Two thermoelectric modules, each 40 x 40 mm, stand at x = ±27 mm on this cooler, which rides on an orbiting carrier and should be light. With the carrier's top as z = 0 and the middle as x = y = 0, the modules' face is at z = 34. M4 screws enter the carrier at (±30, ±50.5), and M3 clamping screws come down from above at (±27, ±33). A flat thermal switch, 8 x 20 x 3.8 mm, must lie flush in the same face at x = 0, at the front edge, with its leads toward -y, and two cable mounts need M3 threads on the sides at z = 25, at x = -22 in front and x = 10 behind. Fixed fans at x = 65.8 blow 6.5 litres a second along x; the orbit has a radius of 1 mm. At most 0.40 K/W is allowed. Yearly need: 1,000.

Air runs straight along x, so one constant section serves: an aluminium extrusion, sawn to 126 mm and faced flat under the modules. That leaves 65.8 - 63 - 1 = 1.8 mm to the fans.

Thirteen fins, 1.8 mm thick, 27 mm high and at 6 mm pitch, hang from a 6 mm base. They give 13 x 2 x 27 x 126 = 88,000 mm². With about 38 W/m²K, and the air's own warming, that is 1 / (38 x 0.088) + 1 / (2 x 7.8) = 0.36 K/W, an estimate to be tested. The fins end 1 mm above the carrier, which with the two side legs closes them into a tunnel.

The legs end in feet 4 mm thick that take the carrier screws outside the air path. The M3 holes at y = ±33 fall midway between fins, so they run through the base without cutting one. The switch's pocket opens at the front edge and leaves 2.2 mm of base below it. Both cable mounts screw into the 3 mm legs.

The part in build123d (millimetres):

```python
"""Heat sink."""

from build123d import *

SINK_L, SINK_W, SINK_H, SINK_BASE, SINK_LEG, SINK_FOOT, SINK_FOOT_T = 126, 90, 34, 6, 3, 10, 4
FINS, FIN_PITCH, FIN_T, FIN_H = 13, 6, 1.8, 27
SINK_HOLES, STACK_HOLES = (60, 101), (54, 66)
CUTOUT = (8, 20, 3.8)
SINK_TIES = [(-22, -1), (10, 1)]
SINK_TIE_Z = 25
M4_CLEAR = 4.5


def corners(pitch):
    return [(i * pitch[0] / 2, j * pitch[1] / 2) for i in (-1, 1) for j in (-1, 1)]


def rounded(*outline):
    """A polygon through (u, v, corner radius) points."""
    with BuildSketch() as polygon:
        with BuildLine():
            FilletPolyline(*[point[:2] for point in outline], radius=[point[2] for point in outline], close=True)
        make_face()
    return polygon.sketch


def cut_out_pocket(depth):
    """It runs out through the front edge of a piece so deep."""
    with BuildSketch() as pocket:
        with Locations((0, (CUTOUT[1] - depth) / 2)):
            RectangleRounded(CUTOUT[0] + 0.2, CUTOUT[1] + 8, 3.5)
    return pocket.sketch


def sink_section():
    """The extruded section as (y, z, corner radius), from one edge of the top face round by feet and fins to the other."""
    out, root = SINK_W / 2, SINK_H - SINK_BASE
    half = [(out, SINK_H, 0.5), (out, SINK_FOOT_T, 1), (out + SINK_FOOT, SINK_FOOT_T, 0.5), (out + SINK_FOOT, 0, 0.5), (out - SINK_LEG, 0, 0.5), (out - SINK_LEG, root, 1)]
    fin = [(FIN_T / 2, root, 1), (FIN_T / 2, root - FIN_H, 0.5), (-FIN_T / 2, root - FIN_H, 0.5), (-FIN_T / 2, root, 1)]
    fins = [(y + (FINS // 2 - k) * FIN_PITCH, z, r) for k in range(FINS) for y, z, r in fin]
    return half + fins + [(-y, z, r) for y, z, r in reversed(half)]


SINK_TIE_SEATS = [Plane((x, side * SINK_W / 2, SINK_TIE_Z), (-side, 0, 0), (0, side, 0)) for x, side in SINK_TIES]

with BuildPart() as sink:
    with BuildSketch(Plane.YZ):
        add(rounded(*sink_section()))
    extrude(amount=SINK_L / 2, both=True)
    with Locations(corners(SINK_HOLES)):
        Hole(M4_CLEAR / 2)
    with Locations([(x, y, SINK_H) for x, y in corners(STACK_HOLES)]):
        Hole(1.5, SINK_BASE + 1)
    with Locations(SINK_TIE_SEATS):
        Hole(1.5, SINK_LEG)
    with BuildSketch(Plane.XY.offset(SINK_H)):
        add(cut_out_pocket(SINK_W))
    extrude(amount=-CUTOUT[2], mode=Mode.SUBTRACT)

result = sink.part
```
